- Carries the rear shaft bearing, the brake and the board standoffs in a robot joint.
- Datum: the housing face it stands on; heights are positive away from the motor.
- Housing: 81 mm recess above the face, 67 mm bore below it, four M3 threads on a 75 mm circle at 45°, 135°, 225° and 315°.
- Bearing: 37 mm outside, 7 mm wide, from −2.5 to +4.5; shim 0.5 mm nominal below it. A spring pushes it toward the brake with 120 N; gear thrust acts both ways.
- Motor shaft: 28 mm thick up to the bearing, 25 mm inside it.
- Brake: stands at +4.5, 32 mm bore, three M2.5 screws on a 50.5 mm circle at 30°, 150° and 270°; 0.8 Nm.
- Six M2.5 standoffs every 60° on a 62 mm circle, from 0°.
- Motor windings reach −2, with a 44 mm hole inside them; the rotor ends at −6.
- Motor leads rise at 102°, 30 mm from the axis.
- Dry, warm. 1,800 a year.

The bearing must be trapped both ways without a second retainer. Its seat is 37.01 mm wide and 7.5 mm deep, open toward the brake. The brake's face closes it, and a 1.5 mm lip with a 32 mm hole closes the other end. The extra 0.5 mm takes the shim that sets the end float.

A bearing 7 mm wide does not fit in a 4.5 mm plate, so a 41 mm hub reaches down to −4.5. It passes inside the windings with 1.5 mm to spare all round, and stays 1.5 mm short of the rotor.

A 1.5 mm spigot centres the plate in the housing's 67 mm bore; the 80.6 mm rim stays clear of its recess. A 7 mm wide notch at 102° lets the motor leads through.

6061-T6 is light and takes the M2.5 threads. Almost everything is round, so the plate is turned; the holes and the notch follow, then anodising.

The model, in OpenSCAD:

```openscad
// Large rear plate. The housing face that it stands on lies at z = 63.

$fn = 192;
eps = 0.01;

PLAY = 0.03;  // H7/g6 spigots, off the shaft
JOURNAL = 0.01;  // k5 on the shaft, G6 in the seats
LEAD_IN = 0.4;
CLEARANCE = 3.4;  // M3
PLATE = 4.5;
PLATE_LIP = 1.5;
PLATE_PILOT = 1.5;
SHIM = 0.5;  // picked in steps of 0.05: the rear one leaves its bearing 0.05 of end float at most
PLATE_SCREWS = [45, 135, 225, 315];
BRAKE_SCREWS = [30, 150, 270];
POSTS = [60, 180, 300];
ENCODER_POSTS = [0, 120, 240];
POST = 2.5;
MOTOR_LEAD = 102;
NOTCH = 7;

stator = 70;
deck = 63;
plate = 81;
plate_circle = 75;
bearing = [25, 37, 7];  // 6805
abutment = 32;
brake = 56;
brake_circle = 50.5;
brake_screw = 2.5;

stator_stop = stator - 3;
lead_radius = brake / 2 + 2;
plate_top = deck + PLATE;
rear_foot = plate_top - bearing[2];  // the rear bearing locates the shaft: it is shut in between the plate's lip and the brake
plate_foot = rear_foot - SHIM - PLATE_LIP;
post_circle = brake + 6;

// Its pilot centres in the bore behind the stator, which is cut in line with the gear's seat.
seat = bearing[1] + JOURNAL;
floor_z = rear_foot - SHIM;
pilot = stator_stop - PLAY;
under = deck - PLATE_PILOT;
rim = plate - 0.4;
hub = bearing[1] + 4;

rear_profile = [
    [abutment, plate_foot],
    [hub, plate_foot, 0.2],
    [hub, under],
    [pilot, under, 0.3],
    [pilot, deck],
    [rim, deck, LEAD_IN],
    [rim, plate_top, LEAD_IN],
    [seat, plate_top, 0.3],
    [seat, floor_z],
    [abutment, floor_z]
];

// Corners (diameter, z) of a turned profile; a third number breaks that corner by so much.
function broken(profile) =
    let (n = len(profile))
    [for (k = [0 : n - 1])
        let (p = profile[k], at = [p[0] / 2, p[1]])
        each len(p) == 2 ? [at] :
            [for (j = [k + n - 1, k + 1])
                let (q = profile[j % n], to = [q[0] / 2, q[1]])
                at + (to - at) * p[2] / norm(to - at)]];

module holes(circle, angles, d)
    for (a = angles)
        rotate([0, 0, a])
            translate([circle / 2, 0, plate_foot - eps])
                cylinder(d = d, h = plate_top - plate_foot + 2 * eps, $fn = 96);

difference() {
    rotate_extrude()
        polygon(broken(rear_profile));

    holes(plate_circle, PLATE_SCREWS, CLEARANCE);
    holes(post_circle, concat(POSTS, ENCODER_POSTS), POST);
    holes(brake_circle, BRAKE_SCREWS, brake_screw);

    // notch for the motor's leads
    rotate([0, 0, MOTOR_LEAD])
        translate([0, 0, under - eps])
            linear_extrude(PLATE + PLATE_PILOT + 2 * eps)
                hull()
                    for (x = [0, 20])
                        translate([lead_radius + x, 0])
                            circle(d = NOTCH);
}
```
